- Job: tie three wooden legs together under the pillar of a table, so that they can't spread and split it if the glue lets go.
- Datum: the pillar's axis, on its flat underside.
- The legs stand 120 degrees apart. Their undersides are flush with the pillar's, and flat from 26 to 43 mm from the axis.
- Each leg pulls outward with up to 340 N.
- There is at least 25 mm of wood above the plane, in the pillar and in each leg.
- Indoor use, dry in winter and damp in summer.
- 120 a year, with no money for dies.

Three outward pulls in one plane call for a flat star, which can be cut from sheet without a die. I use 2 mm mild steel, laser-cut, countersunk, tumbled, blackened and then waxed, since blackening alone hardly keeps out damp air.

Each arm takes a 3 mm countersunk wood screw 38 mm from the axis, which is on the flat of the leg and 12 mm out from its joint. A fourth screw holds the hub to the pillar.

The arms are 14 mm wide. Across a countersink, (14 − 6) × 2 = 16 mm² is left, so 340 N gives 21 MPa, which is low for this steel. The countersink is 1.35 mm deep, so 2 mm of sheet still leaves a land under it. The hub is 40 mm across, and 5 mm radii blend the arms into it.

CAD program (OpenSCAD, mm):

```openscad
// Spider. The countersinks are in its lower face, z = 0; its upper face, z = 2, lies against the pillar's underside.

$fn = 96;

LEG_ANGLES = [-90, 30, 150];
SPIDER_T = 2;
SPIDER_ARM = 14;
SPIDER_HUB_D = 40;
SPIDER_AT = 38;
SPIDER_BLEND = 5;
SPIDER_SCREW_D = 3;

eps = 0.01;

function clearance_hole(d) = round(d * 1.1 * 10) / 10;

SPIDER_HOLES = [[0, 0], for (a = LEG_ANGLES) SPIDER_AT * [cos(a), sin(a)]];

module leg() {
    hull() {
        circle(d = SPIDER_ARM);
        translate([SPIDER_AT, 0]) circle(d = SPIDER_ARM);
    }
}

module spider_blank() {
    linear_extrude(SPIDER_T)
        // blends the inner corners between hub and legs
        offset(r = -SPIDER_BLEND) offset(delta = SPIDER_BLEND)
            union() {
                circle(d = SPIDER_HUB_D);
                for (angle = LEG_ANGLES) rotate(angle) leg();
            }
}

// through hole with a 90 degree countersink that opens at z = 0
module csk_hole(d, csk_d) {
    rotate_extrude()
        polygon([
            [0, -eps],
            [csk_d / 2 + eps, -eps],
            [d / 2, (csk_d - d) / 2],
            [d / 2, SPIDER_T + eps],
            [0, SPIDER_T + eps]
        ]);
}

module spider() {
    difference() {
        spider_blank();
        for (p = SPIDER_HOLES)
            translate(p) csk_hole(clearance_hole(SPIDER_SCREW_D), 2 * SPIDER_SCREW_D);
    }
}

spider();
```
